The control face of a laboratory shaker needs a sealed cover through which gloved fingers work eight switches and read a display. It lies in a round-ended recess 178.6 x 41.6 mm and 1 mm deep; from the recess's centre, on its floor, the switches stand at x 17, 34, 51 and 68 mm and y ±8.5 mm, with 3.5 mm buttons whose tips are 0.55 mm above the floor and which click at 2.6 N after about 0.15 mm. The display's text, 56 x 12 mm, is centred at (-39, 6) behind a clear pane of 66 x 21 mm that is flush with the floor. A press should stay below 5 N, the surface is wiped with 75% ethanol, nothing should stand above the recess, and 1,500 are needed a year.

The cover itself has to be the spring over each switch, so it must be thin. I take hard-coated polycarbonate film of 0.254 mm, thermoformed and then routed to outline.

Each key is a raised disc, 13.5 mm across and 0.6 mm high, with 45° flanks that a gloved finger can feel. Its underside sits 0.05 mm above the button, so the switch is not preloaded but answers at once. At an estimated 5 N/mm the film adds about 1 N at the click, for 3.6 N in all; this is to be tested. The key tops end 0.15 mm below the recess's edge.

The outline is 178 x 41 mm, 0.3 mm clear all round. Over the display I cut a 60 x 16 mm window, so the text is read through the pane alone. The pane's border, 3 mm at the ends and 2.5 mm along the sides, stays covered for glue and closes the opening.

CAD program (build123d, mm):

```python
"""Keypad foil."""

from build123d import *

UP = (Align.CENTER, Align.CENTER, Align.MIN)
FOIL = (178, 41)
FOIL_T = 0.254
KEYS_X, KEY_PITCH, KEY_D, KEY_H = 42.5, 17, 13.5, 0.6
KEYS = [(KEYS_X + (column - 1.5) * KEY_PITCH, row * KEY_PITCH / 2) for row in (1, -1) for column in range(4)]
LCD_AT = (-39, 6)
WINDOW = (60, 16)
WINDOW_R = 2.5


def key_pillows(z):
    """The eight embossed keys, on the foil's face at this height."""
    with BuildPart() as pillows:
        with Locations(*[(x, y, z) for x, y in KEYS]):
            Cone(KEY_D / 2, KEY_D / 2 - KEY_H, KEY_H, align=UP)
    return pillows.part


with BuildPart() as foil:
    with BuildSketch():
        SlotOverall(*FOIL)
        with Locations(LCD_AT):
            RectangleRounded(*WINDOW, WINDOW_R, mode=Mode.SUBTRACT)
    extrude(amount=FOIL_T)
    add(key_pillows(FOIL_T))
    add(key_pillows(0), mode=Mode.SUBTRACT)

result = foil.part
```
